- First gear of a servo's reduction, on the motor shaft: 13,000 rpm, 66 mN·m at stall, both directions, in grease.
- Heights are measured from the pinion's lower face.
- Motor shaft: plain, 2.3 mm diameter, ends at height 2.5.
- Mating wheel: 62 teeth, module 0.4, 20 degree pressure angle, profile shift −0.3, teeth thinned 0.02 mm, heights 0.1 to 2.5. Centre distance 15 mm.
- Another wheel sweeps across the shaft's end at height 3.0.
- Motor and pinion go together through an 8 mm hole.
- Quantity: 1,000 a year.

A 15 mm centre distance at module 0.4 means 75 teeth in the pair, so this gear has 13. That few would be undercut at 20 degrees. A shift of +0.3 prevents it and cancels the wheel's −0.3, so the centre distance stays standard.

Each tooth here meets the wheel 4.8 times as often as a wheel tooth does, so the pinion is 42CrMo4, hobbed and hardened. The teeth run the full 2.5 mm, covering the wheel and staying 0.5 mm below the one that sweeps past. At 6.2 mm over the tips it passes the 8 mm hole.

The bore is 2.33 mm, which leaves 0.03 mm for retaining glue and about 1.05 mm of metal under the teeth. The glue sees 2 × 66 / (π × 2.3² × 2.5) = 3.2 MPa, so no key or flat is needed.

The model, in FreeCAD:

```python
"""Motor pinion."""

import FreeCAD as App
import Part
from FreeCAD import Vector
from math import acos, asin, cos, pi, radians, sin, sqrt, tan

PRESSURE_ANGLE = 20
SHIFT = 0.3                 # pinions plus, wheels minus: the distances stay standard
BACKLASH = 0.02             # off each gear of a pair
MODULE_1 = 0.4
MOTOR_TEETH = 13
PINION_MOTOR_H = 8.3
MOTOR_SHAFT, MOTOR_SHAFT_END_H, GLUE = 2.3, 10.8, 0.03


def tip_radius(module, teeth, shift):
    return module * (teeth / 2 + 1 + shift)


def tooth_outline(module, teeth, shift):
    """Involute spur teeth; one tooth stands on +x."""
    alpha = radians(PRESSURE_ANGLE)
    pitch_r, base_r = module * teeth / 2, module * teeth / 2 * cos(alpha)
    tip_r, root_r = tip_radius(module, teeth, shift), module * (teeth / 2 - 1.25 + shift)
    thick = (module * (pi / 2 + 2 * shift * tan(alpha)) - BACKLASH) / (2 * pitch_r) + tan(alpha) - alpha

    def flank(r):
        a = acos(min(1, base_r / r))
        return thick - tan(a) + a

    def at(r, angle):
        return Vector(r * cos(angle), r * sin(angle), 0)

    def spline(points):
        curve = Part.BSplineCurve()
        curve.interpolate(points)
        return curve.toShape()

    def arc(a, b, c):
        return Part.Arc(a, b, c).toShape()

    radii = [base_r + (tip_r - base_r) * k / 3 for k in range(4)]
    step, half = 2 * pi / teeth, flank(base_r)

    # root fillets, tangent to the radial line and to the root circle
    fillet_r = 0.2 * module
    centre_r = root_r + fillet_r
    turn = asin(fillet_r / centre_r)
    line_r = sqrt(centre_r ** 2 - fillet_r ** 2)
    root_a = half + turn

    def root_fillet(s):
        middle = at(centre_r, s * root_a) + at(fillet_r, s * (half + turn / 2 - 3 * pi / 4))
        return arc(at(root_r, s * root_a), middle, at(line_r, s * half))

    tooth = [root_fillet(-1),
             Part.LineSegment(at(line_r, -half), at(base_r, -half)).toShape(),
             spline([at(r, -flank(r)) for r in radii]),
             arc(at(tip_r, -flank(tip_r)), at(tip_r, 0), at(tip_r, flank(tip_r))),
             spline([at(r, flank(r)) for r in reversed(radii)]),
             Part.LineSegment(at(base_r, half), at(line_r, half)).toShape(),
             root_fillet(1),
             arc(at(root_r, root_a), at(root_r, step / 2), at(root_r, step - root_a))]
    edges = [edge.rotated(Vector(0, 0, 0), Vector(0, 0, 1), 360 / teeth * k)
             for k in range(teeth) for edge in tooth]
    return Part.Face(Part.Wire(edges))


module = MODULE_1
teeth = MOTOR_TEETH
start = PINION_MOTOR_H
end = MOTOR_SHAFT_END_H
bore = MOTOR_SHAFT + GLUE

part = tooth_outline(module, teeth, SHIFT).extrude(Vector(0, 0, end - start))
part = part.cut(Part.makeCylinder(bore / 2, end - start + 2, Vector(0, 0, -1)))

result = part
Part.show(result)
```
